Design the part that carries both wheels of a grid robot's long side, 2,000 a year. It slides 30 mm vertically, 2 mm off a wall, under 760 N. Positions in mm from its middle and the rail, wheels down: axles (±208, 82.5), pilot 26, four M6 on radius 33, leads leaving 55 inward; lifting pin (45, 746), pilot 10, four M4 on radius 12; guide brackets M5 (±268; 340, 455, 570); fixed slides at height 200, slots 6.3 wide, from 273 to 291 out; driver board (±69; 346, 434); rail sensor M3 (±26, 37); measuring arm M4 (−56, 32), (−52, 62), (−32, 106); cover spacers M4 (−265, −125, −105, −15, 85, 105, 240; 261), (0, 56), (±262; 300, 700), (−116, 190; 681); hand openings in the wall, 120 x 84 (−200, 50, 200; 578).

Everything bolts to one flat face, so this is a single 6 mm plate of aluminium 6061-T6, laser cut, then drilled, countersunk and tapped in a jig. The lifting pin's hole is reamed there to 10 H7, because the pin's pilot carries the load.

The 6 mm runs in the 6.3 mm slides and takes M5 threads directly. Only 2 mm is free behind the plate, so the axle and pin screws enter from the back with sunk heads. An M6 countersink is 3.4 mm deep and leaves 2.6 mm under the head.

At 566 mm wide, the edges reach 10 mm into the slides and stay 8 mm off their floors. A tongue 44 mm wide rises to 766 mm for the lifting pin, so the rest can end at 720.

Three upper windows lie in front of the wall's hand openings, and two lower ones save weight. A 14 mm slot beside each axle lets the motor lead out from behind the wheel. Pairs of small slots hold cable ties.

The part in build123d (millimetres):

```python
"""Side carrier."""

from functools import cache
from math import acos, asin, atan2, cos, degrees, dist, radians, sin
from build123d import *

CLEAR = {3: 3.4, 4: 4.5, 5: 5.5, 6: 6.6, 10: 11}  # ISO 273 medium
PRESS_HOLE = {"CLINCH M5": 6.4, "STANDOFF M3": 4.2, "STANDOFF M4": 7.1}
TIE_SLOT, TIE_SPAN = (9, 6), 14  # two slots leave a bridge for a cable tie
TYRE_D = 165
LEAD_R = 55
AXLE_PILOT_D = 26
AXLE_SCREW_R = 33  # four M6
AXLE_V = TYRE_D / 2
ODO_D = 64
ODO_BESIDE = 108
ARM_PIVOT, ARM_STOP, ARM_STOP_HOLE, ARM_TAIL = (44, 0), (48, 30), 10.5, (72, 26)
ARM_SWING = round(degrees(asin((ARM_STOP_HOLE - 7) / 2 / dist(ARM_PIVOT, ARM_STOP))), 1)
ARM_SPRING = dict(wire=1, outer=8, active_coils=18, free_length=31, fitted_length=42)
SPRING_POST_D = 5
SPRING_ANCHOR = (ARM_TAIL[0], ARM_TAIL[1] + ARM_SPRING["fitted_length"] + SPRING_POST_D)
STROKE = 30
CARRIER_T = 6
SIDE_WHEEL_U, END_WHEEL_U = 208, 195
SIDE_CARRIER_U = 283
SIDE_CARRIER_TOP = 720
CARRIER_FOOT = 18
SIDE_WINDOWS = [(-245, 455, -75, 665), (-10, 506, 110, 620), (140, 455, 245, 665), (-240, 290, -115, 425), (115, 290, 240, 425)]
END_WINDOWS = [(-170, 220, -110, 440), (110, 220, 170, 440), (25, 350, 85, 440)]
SIDE_TONGUE = (44, 92)
LEAD_SLOT_R, LEAD_SLOT_W = 108, 14
CELL_SENSOR_V = 31
CELL_SENSOR_SCREWS = [(-26, 6), (26, 6)]
SIDE_RAIL_Z = 470
END_RAIL_Z = 355
SIDE_BRACKET_SCREW_U = 268
END_BRACKET_SCREW_U = 195
BRACKET_SCREW_V = (-115, 0, 115)
CRANK_AT, PIVOT_AT, STOP_AT, LUG_U = (-75, 867), (-170, 770), (62, 870), 45
END_LIFT_DROP = 180
THROW = 7
LINK_L = 72
LEVER_MID = 98
LEVER_L = 242
LUG_PILOT = (10, 5.5)
LUG_SCREW_R = 12
LIFT_SENSOR_AT = (-36, 786)
END_COVER_MID_SCREWS = [(0, 330), (0, 420), (0, 56)]
SKIRT_SCREWS = [(u, 261) for u in (-265, -125, -105, -15, 85, 105, 240)] + [(0, 56)]
PANEL_TOP_SCREWS, PANEL_FOOT_SCREWS = ([(s * 262, v) for s in (-1, 1)] for v in (700, 300))
PULL_AT = [(-162, 681), (144, 681)]
PULL_SCREWS = [(u + 46, v) for u, v in PULL_AT]
BOARD_INSET = 6
DRIVER_BOARD = (150, 100)
END_DRIVER_V, SIDE_DRIVER_V = 272, 390
END_CARRIER_TIES = {"motor": [(48, 146, 90)], "sensor": [(20, 150, 90)], "trunk": [(-85, 565, 90), (-85, 455, 90), (-48, 385, 90)]}
SIDE_CARRIER_TIES = {"motor": [(50, 258, 90), (52, 150, 90)], "sensor": [(24, 280, 90), (22, 150, 90)], "trunk": [(-30, 595, 90), (-48, 515, 90)]}
UP = (Align.CENTER, Align.CENTER, Align.MIN)


def polar(r, angle, about=(0, 0)):
    return about[0] + r * cos(radians(angle)), about[1] + r * sin(radians(angle))


def heading(a, b):
    return degrees(atan2(b[1] - a[1], b[0] - a[0]))


def bolt_circle(r, first=45, about=(0, 0)):
    return [polar(r, first + 90 * k, about) for k in range(4)]


def corners(x, y):
    return [(-x, -y), (x, -y), (x, y), (-x, y)]


def laid(at, spots):
    """Spots of a piece, in the frame in which it stands at that place."""
    return [tuple((at * Pos(*spot)).position)[:2] for spot in spots]


def rounds(spots, d, z0, z1, on=Plane.XY, mode=Mode.ADD):
    with Locations(on.offset(z0)), Locations(*spots):
        Cylinder(d / 2, z1 - z0, align=UP, mode=mode)


def drill(spots, d, z0, z1, on=Plane.XY):
    rounds(spots, d, z0, z1, on, Mode.SUBTRACT)


def countersink(spots, d, depth, on):
    """Clearance holes with a seat for an ISO 10642 head, down from a plane."""
    with Locations(on), Locations(*spots):
        CounterSinkHole(CLEAR[d] / 2, 1.12 * d, depth, 90)


def slab(size, z0, z1, r=0, spots=((0, 0),), on=Plane.XY, mode=Mode.ADD):
    with BuildSketch(on.offset(z0)) as plan:
        with Locations(*spots):
            RectangleRounded(size[0], size[1], r) if r else Rectangle(size[0], size[1])
    extrude(plan.sketch, z1 - z0, mode=mode)


def pocket(size, z0, z1, r=0, spots=((0, 0),), on=Plane.XY):
    slab(size, z0, z1, r, spots, on, Mode.SUBTRACT)


def slots(spots, size, z0, z1, angle=0, on=Plane.XY):
    with BuildSketch(on.offset(z0)) as plan:
        with Locations(*spots):
            SlotOverall(*size, rotation=angle)
    extrude(plan.sketch, z1 - z0, mode=Mode.SUBTRACT)


def tie_bridges(ties, z0, z1):
    slots([Pos(u, v) * Rot(Z=angle) * Pos(0, s * TIE_SPAN / 2) for u, v, angle in ties for s in (-1, 1)], TIE_SLOT, z0, z1)


def board_screws(size):
    return corners(size[0] / 2 - BOARD_INSET, size[1] / 2 - BOARD_INSET)


def bracket_screws(side):
    u, z = (SIDE_BRACKET_SCREW_U, SIDE_RAIL_Z) if side else (END_BRACKET_SCREW_U, END_RAIL_Z)
    return [(s * u, z - STROKE / 2 + v) for s in (-1, 1) for v in BRACKET_SCREW_V]


def meet(a, ra, b, rb, hand):
    """The point ra from a and rb from b, to the left (1) or right (-1) of the line from a to b."""
    d = dist(a, b)
    return polar(ra, heading(a, b) + hand * degrees(acos(min(1, (ra**2 + d**2 - rb**2) / (2 * ra * d)))), a)


LOW_TIP = polar(LEVER_L, heading(PIVOT_AT, meet(PIVOT_AT, LEVER_MID, CRANK_AT, LINK_L + THROW, -1)), PIVOT_AT)
LUG_V = LOW_TIP[1] - (LINK_L**2 - (LOW_TIP[0] - LUG_U) ** 2) ** 0.5


def lift_points(side, rise=0):
    """The pivots of a wheel lift whose carrier is raised so far."""
    lug = (LUG_U, LUG_V + rise)
    tip = meet(PIVOT_AT, LEVER_L, lug, LINK_L, 1)
    mid = polar(LEVER_MID, heading(PIVOT_AT, tip), PIVOT_AT)
    points = dict(crank=CRANK_AT, pivot=PIVOT_AT, stop=STOP_AT, sensor=LIFT_SENSOR_AT, lug=lug, tip=tip, mid=mid, pin=meet(CRANK_AT, THROW, mid, LINK_L, -1))
    return points if side else {name: (-u, v - END_LIFT_DROP) for name, (u, v) in points.items()}


def odo_at(wheel_u):
    return ODO_BESIDE - wheel_u, ODO_D / 2


def arm_pose(side):
    """On a raised side carrier the measuring arm hangs at its stop."""
    return Pos(*ARM_PIVOT) * Rot(Z=ARM_SWING * side) * Pos(*ARM_PIVOT).inverse()


def carrier_features(side):
    """The seats of two wheels, the guides, the sensors and the driver board; z = 0 is the carrier's outer face."""
    wheel_u, board_v = (SIDE_WHEEL_U, SIDE_DRIVER_V) if side else (END_WHEEL_U, END_DRIVER_V)
    axles = [(s * wheel_u, AXLE_V) for s in (-1, 1)]
    back = Plane((0, 0, -CARRIER_T), x_dir=(1, 0, 0), z_dir=(0, 0, -1))
    for u0, v0, u1, v1 in SIDE_WINDOWS if side else END_WINDOWS:
        pocket((u1 - u0, v1 - v0), -CARRIER_T, 0, 12, [((u0 + u1) / 2, (v0 + v1) / 2)])
    drill(axles, AXLE_PILOT_D + 0.2, -CARRIER_T, 0)
    countersink([(u, -v) for axle in axles for u, v in bolt_circle(AXLE_SCREW_R, about=axle)], 6, CARRIER_T, back)
    slots([(s * (wheel_u - (LEAD_R + LEAD_SLOT_R) / 2), AXLE_V) for s in (-1, 1)], (LEAD_SLOT_R - LEAD_R + LEAD_SLOT_W, LEAD_SLOT_W), -CARRIER_T, 0)
    drill(laid(Pos(0, board_v), board_screws(DRIVER_BOARD)), PRESS_HOLE["STANDOFF M3"], -CARRIER_T, 0)
    drill([lift_points(side)["lug"]], LUG_PILOT[0], -CARRIER_T, 0)
    countersink([(u, -v) for u, v in lug_screws(side)], 4, CARRIER_T, back)
    for d, spots in carrier_threads(side).items():
        drill(spots, d, -CARRIER_T, 0)
    ties = SIDE_CARRIER_TIES if side else END_CARRIER_TIES
    tie_bridges(ties["trunk"] + [(s * u, v, turn) for u, v, turn in ties["motor"] + ties["sensor"] for s in (-1, 1)], -CARRIER_T, 0)


def lug_screws(side):
    return bolt_circle(LUG_SCREW_R, about=lift_points(side)["lug"])


def carrier_threads(side):
    """Tapped holes, by thread."""
    arm = laid(Pos(*odo_at(SIDE_WHEEL_U if side else END_WHEEL_U)), [ARM_PIVOT, ARM_STOP, *laid(arm_pose(side), [SPRING_ANCHOR])])
    return {
        3: laid(Pos(0, CELL_SENSOR_V), CELL_SENSOR_SCREWS),
        4: arm + (SKIRT_SCREWS + PANEL_FOOT_SCREWS + PANEL_TOP_SCREWS + PULL_SCREWS if side else END_COVER_MID_SCREWS),
        5: bracket_screws(side),
    }


@cache
def make_side_carrier():
    """Plate behind the skirt and the panel"""
    with BuildPart() as carrier:
        slab((2 * SIDE_CARRIER_U, SIDE_CARRIER_TOP - CARRIER_FOOT), -CARRIER_T, 0, 10, [(0, (SIDE_CARRIER_TOP + CARRIER_FOOT) / 2)])
        slab(SIDE_TONGUE, -CARRIER_T, 0, 18, [(LUG_U, SIDE_CARRIER_TOP)])
        carrier_features(True)
    return carrier.part


result = make_side_carrier()
```
